Lower half of a folding rotor arm that also houses the motor and forms the landing foot. One shape serves left and right: 400,000 a year.
- Datum: fold axis at x = 0, rotor shaft at x = 68, floor z = 0.
- Upper half: joint at z 29; 1.4 mm screws at (24, 0) and (64.5, ±11.3).
- Body: 4.15 mm bore with its face at z 24.35; a stop rib 6.02 mm off the centreline at x 6.4 for the open arm; on the other side a wall 6.43 mm off the centreline, which stops the folded arm at its 12.8 mm wide pad.
- Motor: 8 mm can, 16 to 16.5 long, shaft up, at x 59.41, lower end at z 12.5, top at z 28.5 to 29. It drives a gear on the rotor shaft, sheds about 1 W and has two 0.7 mm leads at its lower end.
- Rotor shaft: 2 mm, down to z 25.5, in a 4 × 2 mm bush with its top at z 28.
- A sprung pawl, 2.8 × 2.4 mm with a head 3.6 mm wide, slides vertically at x 4.5.
- Rubber tip at x 58.7, shoulder at z 1.8, with a 3.4 mm neck under a 4.2 mm barb.
- Loads: 15 N up on the tip; 10 N sideways at the shaft.

The gear mesh depends on the distance from motor to bush, 8.59 mm. I mould this half in ABS and let one core cut both seats, so assembly can't shift them. The motor's bore is slightly tapered for release. Four straight ribs in it grip the can by 0.08 mm across the diameter and hold it upright.

A groove behind the can takes the leads. A duct in front of it carries cooling air down to a slot of 2.2 × 11 mm in the back of the foot, which a slide forms.

The arm is a trough 12 mm wide with 1.1 mm walls. 10 N at 68 mm makes 106 N at the stop, so a cross rib backs the wall at x 6.4. The pivot is a moulded pin, 4 mm across and 1.7 mm long. A ledge in the pawl's guide keeps the pawl in before the arm is fitted. Small ribs stand above the joint and locate the upper half. Everything is symmetrical about the centreline, so it fits either side.

CAD program (CadQuery, mm):

```python
"""Front arm lower."""

from math import atan2, degrees, radians, tan
import cadquery as cq

wall = 1.1
draft = 1.0
play = 0.15
screw_d, screw_pilot, screw_boss = 1.4, 1.1, 3.2  # arms and rotors
length, seam, bottom = 68, 29, 24.5
pad, screw_x = (11.5, 33), 24
foot_width = 9.4
trunnion_d, trunnion_high = 4, 1.7
arm_width = 12
pad_width = 12.8
collar_width, collar_length = 14, 15
pod_upper_r = 10.3
pod_lower_r = 11
pod_down = 7.5
pod_screws = [(-3.5, 11.3), (-3.5, -11.3)]  # from the rotor shaft
pod_boss_d = 4.2
foot_bottom, foot_at = 1.8, 9.3
foot_slot_z, foot_slot_size = 14.5, (2.2, 11)  # lets the cooling air out of a front foot
tip_plug_d = 3.4
open_stop_x = 6.4
pawl_size, pawl_track, notch_depth, pawl_wings = (2.8, 2.4, 3.9), 4.5, 0.7, (1.2, 3.6, 0.9)  # fold detent
module = 0.3
pinion_teeth = 9
wheel_teeth = 48
gear_centres = module * (pinion_teeth + wheel_teeth) / 2 + 0.04
motor_d = 8
motor_length = 16
motor_drop = 0.5
shaft_d = 2
bush_d, bush_length, bush_proud = 4, 2, 0.3  # sintered bush 2 x 4 x 2
tower_d, tower_drop = 6, 1
grip = 0.04
rib_grip = 0.08


def lean(height, angle=draft):
    return abs(height) * tan(radians(angle))


def stack(x0, x1, y0, y1, *levels, r=0.0, corners=None):
    """A rectangle extruded through levels (z, inset): drafts and chamfers."""
    solid = cq.Workplane()
    for (z0, inset), (z1, next_inset) in zip(levels, levels[1:]):
        plan = cq.Sketch().rect(x1 - x0 - 2 * inset, y1 - y0 - 2 * inset)
        if r:
            plan = plan.vertices(corners).fillet(r - inset)
        taper = degrees(atan2(next_inset - inset, abs(z1 - z0)))
        solid = solid.union(
            cq.Workplane("XY", origin=((x0 + x1) / 2, (y0 + y1) / 2, z0))
            .placeSketch(plan)
            .extrude(z1 - z0, taper=taper)
        )
    return solid


def prism(x0, x1, y0, y1, z0, z1, angle=draft, r=0.0, corners=None):
    """An extrusion that has its full size at z0 and narrows toward z1 by the draft."""
    levels = sorted([(z0, 0), (z1, lean(z1 - z0, angle))], key=lambda level: level[1])
    return stack(x0, x1, y0, y1, *levels, r=r, corners=corners)


def turned(*profile):
    """A profile of (radius, z), revolved about Z."""
    return cq.Workplane("XZ").polyline(profile).close().revolve(360, (0, 0, 0), (0, 1, 0))


def post(d, z0, z1, angle=draft):
    """A boss or a hole that has its diameter at z0 and narrows toward z1."""
    return turned((0, z0), (d / 2, z0), (d / 2 - lean(z1 - z0, angle), z1), (0, z1))


def seat(d, z0, z1, lead=0.3):
    """A straight bore that opens at z0 with a lead-in."""
    way = 1 if z1 > z0 else -1
    return turned((0, z0), (d / 2 + lead * 0.6, z0), (d / 2, z0 + way * lead), (d / 2, z1), (0, z1))


def pilot(z0, z1):
    """The hole for a thread-forming screw, which enters at z0."""
    way, r, taper = (1 if z1 > z0 else -1), screw_pilot / 2, lean(z1 - z0, 0.6) / 2
    return turned((0, z0), (screw_d / 2 + 0.03, z0), (r + taper, z0 + way * 0.3), (r - taper, z1), (0, z1))


def pin(d, z0, z1, lead=0.2):
    """A straight pin that stands at z0 and is chamfered at z1."""
    way = 1 if z1 > z0 else -1
    return turned((0, z0), (d / 2, z0), (d / 2, z1 - way * lead), (d / 2 - lead * 0.6, z1), (0, z1))


def lower_beam(inset=0.0):
    r, end = arm_width / 2 - inset, length - 8 - inset
    return (
        cq.Workplane("XY", origin=(0, 0, seam))
        .moveTo(0, -r)
        .lineTo(end, -r)
        .lineTo(end, r)
        .lineTo(0, r)
        .threePointArc((-r, 0), (0, -r))
        .close()
        .extrude(bottom + inset - seam, taper=draft)
    )


def foot_plan(z, back, side, toe, half):
    points = [(back, -half), (side, -half), (toe, -1.6), (toe, 1.6), (side, half), (back, half)]
    wire = cq.Wire.makePolygon([cq.Vector(x, y, 0) for x, y in points], close=True)
    return (
        cq.Sketch()
        .face(wire)
        .vertices("<X or >Y or <Y")
        .fillet(3.6)
        .reset()
        .vertices(">X")
        .fillet(2)
        .reset()
        .moved(cq.Location((0, 0, z)))
    )


def foot():
    """The foot: the motor's tube, with a gusset that runs up to the middle of the pod."""
    heel, half = length - collar_length + 0.2, foot_width / 2
    return (
        cq.Workplane("XY")
        .placeSketch(
            foot_plan(foot_bottom, heel + 0.3, heel + 8.3, heel + 11, half),
            foot_plan(seam - pod_down + 0.5, heel, heel + 8.6, heel + 19.6, half + 0.7),
        )
        .loft(ruled=True)
    )


def foot_room():
    """All that lies a wall's thickness behind the gusset's slope."""
    x, top = length - collar_length + 11.2, seam - pod_down + 0.5
    return (
        cq.Workplane("XZ")
        .polyline([(x - 8, foot_bottom), (x - 2.1, foot_bottom), (x + 6.5, top), (x + 6.5, seam), (x - 8, seam)])
        .close()
        .extrude(3, both=True)
    )


s, pod, motor = seam, (length, 0, 0), (length - gear_centres, 0, 0)
floor, motor_end = s - pod_down + wall, s - motor_drop - motor_length
r = motor_d / 2
spring_z = bottom - play - notch_depth + pawl_size[2]
ledge = spring_z - pawl_wings[2] - 0.3
collar = (length - collar_length, length - 3, -collar_width / 2, collar_width / 2)

lower = (
    lower_beam()
    .union(prism(*pad, -pad_width / 2, pad_width / 2, s, bottom - 0.2, r=5.5, corners=">X"))
    .union(stack(*collar, (s, 0), (s - pod_down + 0.6, 0.12), (s - pod_down + 0.1, 0.5), r=0.8))
    .union(
        turned((0, s), (pod_lower_r, s), (pod_lower_r - 0.12, floor - 0.5), (pod_lower_r - 0.6, floor - wall), (0, floor - wall))
        .translate(pod)
    )
    .union(
        post(2 * pod_lower_r + 0.6, s, floor - 0.3)
        .intersect(prism(5, 14, -3.8, 3.8, s, floor - 2))
        .translate(pod)
    )
)
for x, y in pod_screws:
    lower = lower.union(post(pod_boss_d, s, floor - 0.7).translate((length + x, y, 0)))
lower = (
    lower.union(foot())
    .union(pin(trunnion_d, bottom + 0.5, bottom - trunnion_high, 0.3))
    .cut(lower_beam(wall))
    .cut(
        prism(collar[0] + wall, collar[1] - wall, collar[2] + wall, collar[3] - wall, s, floor + 0.15)
        .edges("not(#Z)")
        .fillet(0.1)
    )
    .cut(post(2 * (pod_lower_r - wall), s, floor).translate(pod))
)
for x, y in pod_screws:
    lower = lower.cut(pilot(s, floor + 0.4).translate((length + x, y, 0)))

# Motor sleeve and bearing tower, cut by one half of the mould
lower = (
    lower.union(post(motor_d + 2.2, floor - 0.5, s - 2.5).translate(motor))
    .union(post(tower_d, floor - 0.5, s - tower_drop - bush_proud).translate(pod))
    .cut(
        turned((0, s), (r + 0.19, s), (r + 0.03, motor_end), (r - 0.7, motor_end), (r - 0.9, foot_bottom + wall), (0, foot_bottom + wall))
        .translate(motor)
    )
)

# A groove for the leads behind the can, and a duct for the cooling air ahead of it
lower = (
    lower.cut(prism(-r - 1.1, -2, -1.3, 1.3, s, motor_end - 2, 0.6).translate(motor))
    .cut(prism(-r - 1.5, -2, -1.8, 1.8, s, floor + 0.15, 0.6).translate(motor))
    .cut(prism(2, r + 1.5, -1.7, 1.7, s, motor_end - 0.8, 0.6).translate(motor).intersect(foot_room()))
)

crush_rib = stack((motor_d - rib_grip) / 2, motor_d / 2 + 0.8, -0.45, 0.45, (motor_end, 0), (s - 3.3, 0), (s - 2.7, 0.3))
for angle in (55, 125, 235, 305):  # straight crush ribs centre the can over its length
    lower = lower.union(crush_rib.rotate((0, 0, 0), (0, 0, 1), angle).translate(motor))

shaft_end = floor - (floor - foot_bottom) / 3
lower = (
    lower.cut(seat(bush_d - grip, s - tower_drop - bush_proud, s - tower_drop - bush_length).translate(pod))
    .cut(
        turned((0, s - 2), (shaft_d / 2 + 0.45, s - 2), (shaft_d / 2 + 0.35, floor - 2), (0.5, shaft_end), (0, shaft_end))
        .translate(pod)
    )
    .cut(cq.Workplane("XY", origin=(length - foot_at, 0, 0)).circle(tip_plug_d / 2).extrude(foot_bottom + 2))
)

# Ribs that stand into the upper half and locate it
pod_rib = prism(8, pod_lower_r - 0.5, -0.7, 0.7, floor - 0.5, s, 0.6)
pod_tongue = stack(8.12, pod_upper_r - 1.05, -0.57, 0.57, (s - 1, 0), (s + 0.7, 0.02), (s + 1.1, 0.2))
for angle in (-75, 0, 75):
    for rib in (pod_rib, pod_tongue):
        lower = lower.union(rib.rotate((0, 0, 0), (0, 0, 1), angle).translate(pod))
inner = arm_width / 2 - wall
beam_rib = prism(-0.7, 0.7, inner - 1.3, inner + 0.4, bottom + 0.6, s, 0.6)
beam_tongue = stack(-0.57, 0.57, inner - 1.18, inner - 0.05, (s - 1, 0), (s + 0.7, 0.02), (s + 1.1, 0.2))
for x in (10.5, length - 20):
    for rib in (beam_rib, beam_tongue):
        for angle in (0, 180):
            lower = lower.union(rib.rotate((0, 0, 0), (0, 0, 1), angle).translate((x, 0, 0)))

# A cross rib backs the wall where it bears on the shell's stop
lower = lower.union(
    prism(open_stop_x - wall / 2, open_stop_x + wall / 2, -inner - 0.3, inner + 0.3, s, bottom + 0.6, -0.6)
)

# The pawl's guide, with a ledge that keeps the pawl in
guide_x, guide_y = (pawl_size[0] + 2.3) / 2, (pawl_wings[1] + 2.2) / 2
x, y, wing = pawl_size[0] / 2 + 0.07, pawl_size[1] / 2 + 0.07, pawl_wings[1] / 2 + 0.07
step = pawl_wings[0] - pawl_size[0] / 2 + 0.07
lower = (
    lower.union(
        prism(pawl_track - guide_x, pawl_track + guide_x, -guide_y, guide_y, s, bottom, -0.6, r=0.6)
        .intersect(lower_beam(wall / 2))
    )
    .cut(prism(pawl_track - x, pawl_track + step, -wing, wing, ledge, s, -0.6))
    .cut(prism(pawl_track - x, pawl_track + x, -y, y, ledge, s, -0.6))
    .cut(prism(pawl_track - x, pawl_track + x, -y, y, ledge, bottom - 1, 0))
)

lower = (
    lower.union(post(screw_boss, bottom + 0.5, s).translate((screw_x, 0, 0)))
    .cut(pilot(s, bottom + wall).translate((screw_x, 0, 0)))
)

# Air from the rotor enters the pod's vents, passes down the motor and leaves here
foot_vent = (
    cq.Workplane("YZ", origin=(length - collar_length - 1, 0, foot_slot_z))
    .placeSketch(cq.Sketch().rect(*foot_slot_size).vertices().fillet(1))
    .extrude(5, taper=0.6)
)

result = lower.cut(foot_vent)
```
